Inside a drone's right wing, a servo moves a drag rudder. This part holds the servo, and the cover below it.

- Datum: the servo's shaft at the inner face of its arm; x outboard along the rudder's hinge, y forward, z up.
- Above: the wing's upper skin, 0.7 mm thick and gently curved, its inside about 15 mm up. Nothing may pierce it.
- Around: a pocket in the foam core, 70 x 56 mm, centred at (-14, 9).
- Servo: body x -32 to -2, y -9 to 26.5, z ±5. Its lugs have their upper faces at z -3.5 and screw holes at x -24 and -10, y -12.5 and 30. It goes in from below.
- Cover: held at (-41, 9) and (13, 22), with its seats at z -9.
- Load: 1.1 N m at the shaft, by a 25 mm arm.
- 60 a year.

The upper skin is too thin for screws, so the load has to spread into it by glue. The tray is therefore a pad that fits the skin's curve, with everything else growing down from it. Printing in PA12 powder gives that curve without a tool.

- **Pad:** 64 x 50 mm and 1.2 mm thick, which leaves 3 mm to the pocket all round.
- **Servo bars:** two, 22 x 6 mm, at y -12.5 and 30, ending at z -3.5. They stand 42.5 mm apart, so 1.1 N m is a pair of 26 N forces. The arm's push of 1.1 / 0.025 = 44 N is shared by four screws.
- **Cover posts:** 6.4 mm thick, down to z -9.
- **Holes:** 1.7 mm and 8 mm deep, for 2.2 mm tapping screws. They end inside the bars and posts, so the skin stays whole.

The servo can be changed from below; the tray stays in the wing.

The model, in build123d:

```python
"""Rudder tray right."""

from bisect import bisect
from functools import cache
from math import atan2, cos, degrees, hypot, radians, sin, sqrt
from build123d import *

BOND = 0.15
UP = (Align.CENTER, Align.CENTER, Align.MIN)
WING_WALL = 0.7
WING_EDGE = 0.5
PANEL_X, FAIRING_END, TIP_X = 420, 500, 1240
PANEL_LEAD, PANEL_TRAIL = (206, -64), (-157, -240)  # at PANEL_X and TIP_X
CROWN, KEEL = 0.072, 0.048  # height above and below the chord, as shares of it
FAIRING_ROWS = [  # x, leading edge, trailing edge, height above and below the chord
    (205, 392, -430, 76, 27),
    (240, 352, -400, 61, 24),
    (265, 320, -335, 51, 22),
    (290, 288, -244, 42, 21),
    (315, 260, -188, 35, 20),
    (345, 237, -161, 30, 19),
    (380, 220, -154, 27, 18),
]
ELEVON_X = 760
ELEVON_CHORDS = (72, 46)
HINGE_Z = 0.9
RUDDER_AT = (-1.2, 3)
LINKAGES = {"elevon": (70, 105, 0, 12), "rudder": (235, 86, 7, -22)}  # the servo's place along the hinge, length and slope of the pushrod, lean of arm and horn
SERVO_OPENING = (-14, 9, 68, 54)
SERVO_LUG_Z, SERVO_COVER_ZS, SERVO_COVER_BOSS = -3.5, {"elevon": -15, "rudder": -13}, 4
SERVO_SCREWS, SERVO_POSTS = [(x, y) for x in (-24, -10) for y in (-12.5, 30)], [(-41, 9), (13, 22)]


def fair(rows):
    """The natural cubic spline through rows, as a function of their first column."""
    at, n = [r[0] for r in rows], len(rows)
    h = [b - a for a, b in zip(at, at[1:])]
    columns = []
    for v in list(zip(*rows))[1:]:
        pivot, load, bend = [1] * n, [0] * n, [0] * n
        for i in range(1, n - 1):
            carry = h[i - 1] / pivot[i - 1] if i > 1 else 0
            pivot[i] = 2 * (h[i - 1] + h[i]) - carry * h[i - 1]
            load[i] = 6 * ((v[i + 1] - v[i]) / h[i] - (v[i] - v[i - 1]) / h[i - 1]) - carry * load[i - 1]
        for i in range(n - 2, 0, -1):
            bend[i] = (load[i] - h[i] * bend[i + 1]) / pivot[i]
        columns.append((v, bend))

    def value(s):
        i = min(max(bisect(at, s) - 1, 0), n - 2)
        a, b = (at[i + 1] - s) / h[i], (s - at[i]) / h[i]
        return [a * v[i] + b * v[i + 1] + ((a**3 - a) * m[i] + (b**3 - b) * m[i + 1]) * h[i] ** 2 / 6 for v, m in columns]

    return value


def steps(a, b, count):
    return [a + (b - a) * k / count for k in range(count + 1)]


def root_of(f, a, b):
    """Where f changes its sign between a and b."""
    rising = f(a) < 0
    for _ in range(26):
        a, b = ((a + b) / 2, b) if (f((a + b) / 2) < 0) == rising else (a, (a + b) / 2)
    return a


def along_panel(x, ends):
    return ends[0] + (ends[1] - ends[0]) * (x - PANEL_X) / (TIP_X - PANEL_X)


def chord_row(lead, trail):
    return lead, trail, CROWN * (lead - trail), KEEL * (lead - trail)


def panel_row(x):
    return chord_row(along_panel(x, PANEL_LEAD), along_panel(x, PANEL_TRAIL))


fairing_row = fair([*FAIRING_ROWS, *((x, *panel_row(x)) for x in steps(PANEL_X, FAIRING_END, 2))])


def wing_row(x):
    return fairing_row(x) if x < FAIRING_END else panel_row(x)


def foil(row, u, side):
    """y and z on the upper (1) or lower (-1) side; u runs from 0 at the leading edge to 1. The fuller underside gives reflex."""
    lead, trail, above, below = row
    height, taper = (above, 1.15) if side > 0 else (below, 1.0)
    peak = 0.5 / (0.5 + taper)
    fullness = u * max(1 - u * u, 0) ** taper / (sqrt(peak) * (1 - peak) ** taper)
    return lead - (lead - trail) * u * u, side * (height * fullness + WING_EDGE * u * u)


def wing_point(x, u, side, depth=0.0):
    """A point of the wing at x, that far under its skin."""
    here, before, out = (Vector(x, *foil(wing_row(s), v, side)) for s, v in ((x, u), (x, u - 0.0001), (x + 1, u)))
    inward = Vector(side, 0, 0).cross(here - before).normalized() if u else Vector(0, -1, 0)
    return here + inward * depth * hypot(1, inward.dot(out - here))


def wing_height(x, y, side, depth=0.0):
    return wing_point(x, root_of(lambda u: wing_point(x, u, side, depth).Y - y, 0, 1), side, depth).Z


def foil_edge(points):
    """A spline through points that leaves the leading edge upright."""
    last = (points[-1] - points[-2]) * 1.5 - (points[-2] - points[-3]) * 0.5
    return Edge.make_spline(points, [Vector(0, 0, points[1].Z - points[0].Z), last], parameters=list(range(len(points))), scale=False)


@cache
def wing_edge(x, side, depth=0.0):
    """One side of the airfoil at x. Under the skin it ends where it meets the chord plane."""
    end = root_of(lambda u: wing_point(x, u, side, depth).Z, 0.6, 1) if depth else 1
    points = [wing_point(x, u, side, depth) for u in steps(0, end, 14)]
    return foil_edge([*points[:-1], Vector(x, points[-1].Y, 0 if depth else points[-1].Z)])


def closed(upper, lower):
    return Face(Wire([upper, Edge.make_line(upper @ 1, lower @ 1), lower]))


def wing_section(x, depth=0.0):
    return closed(wing_edge(x, 1, depth), wing_edge(x, -1, depth))


@cache
def panel_body(depth):
    with BuildPart(mode=Mode.PRIVATE) as body:
        loft([wing_section(x, depth) for x in (FAIRING_END, TIP_X)], ruled=True)
    return body.part


def hinge_y(x):
    return along_panel(x, PANEL_TRAIL) + ELEVON_CHORDS[0] + (ELEVON_CHORDS[1] - ELEVON_CHORDS[0]) * (x - ELEVON_X) / (TIP_X - ELEVON_X)


def elevon_r(x):
    return (wing_height(x, hinge_y(x), 1) - wing_height(x, hinge_y(x), -1)) / 2


def servo_opening(play=0.0):
    x, y, width, depth = SERVO_OPENING
    with BuildSketch(mode=Mode.PRIVATE) as opening:
        with Locations((x, y)):
            RectangleRounded(width - 2 * play, depth - 2 * play, 5 - play)
    return opening.sketch


HINGE_SWEEP = degrees(atan2(hinge_y(ELEVON_X) - hinge_y(TIP_X), TIP_X - ELEVON_X))


def hinge_place(side=1):
    """In the wing's frame: x along the elevon's hinge from its inner end."""
    return Pos(side * ELEVON_X, hinge_y(ELEVON_X), HINGE_Z) * Rot(0, 0, -side * HINGE_SWEEP)


def flap_place(flap, side=1):
    """In the wing's frame: x along the hinge of an elevon or a drag rudder. The rudder's follows the elevon's underside."""
    if flap == "elevon":
        return hinge_place(side)
    rise = degrees(atan2(elevon_r(ELEVON_X) - elevon_r(TIP_X), (TIP_X - ELEVON_X) / cos(radians(HINGE_SWEEP))))
    return hinge_place(side) * Pos(0, RUDDER_AT[0], -elevon_r(ELEVON_X) - RUDDER_AT[1]) * Rot(0, -side * rise, 0)


def servo_place(flap, side=1, x=0.0, y=0.0, z=0.0):
    """In the wing's frame: on a servo's shaft, at the inner face of its arm."""
    along, length, slope, _ = LINKAGES[flap]
    return flap_place(flap, side) * Pos(side * (along + x), length * cos(radians(slope)) + y, length * sin(radians(slope)) + z)


@cache
def servo_tray(flap):
    """The right one, bonded under the upper skin, with two bars for the servo and two posts for the cover."""
    room, posts = servo_place(flap).inverse() * panel_body(WING_WALL + BOND), [(*post, SERVO_COVER_ZS[flap] + SERVO_COVER_BOSS) for post in SERVO_POSTS]
    with BuildPart() as tray:
        extrude(servo_opening(2), 30)
        add(Pos(0, 0, -1.2) * room, mode=Mode.SUBTRACT)
        with Locations([(-17, y, SERVO_LUG_Z) for y in {y for _, y in SERVO_SCREWS}]):
            Box(22, 6, 30, align=UP)
        with Locations(posts):
            Cylinder(3.2, 40, align=UP)
        add(room, mode=Mode.INTERSECT)
        with Locations([(*spot, SERVO_LUG_Z) for spot in SERVO_SCREWS] + posts):
            Cylinder(0.85, 8, align=UP, mode=Mode.SUBTRACT)
    return tray.part


result = servo_tray('rudder')
```
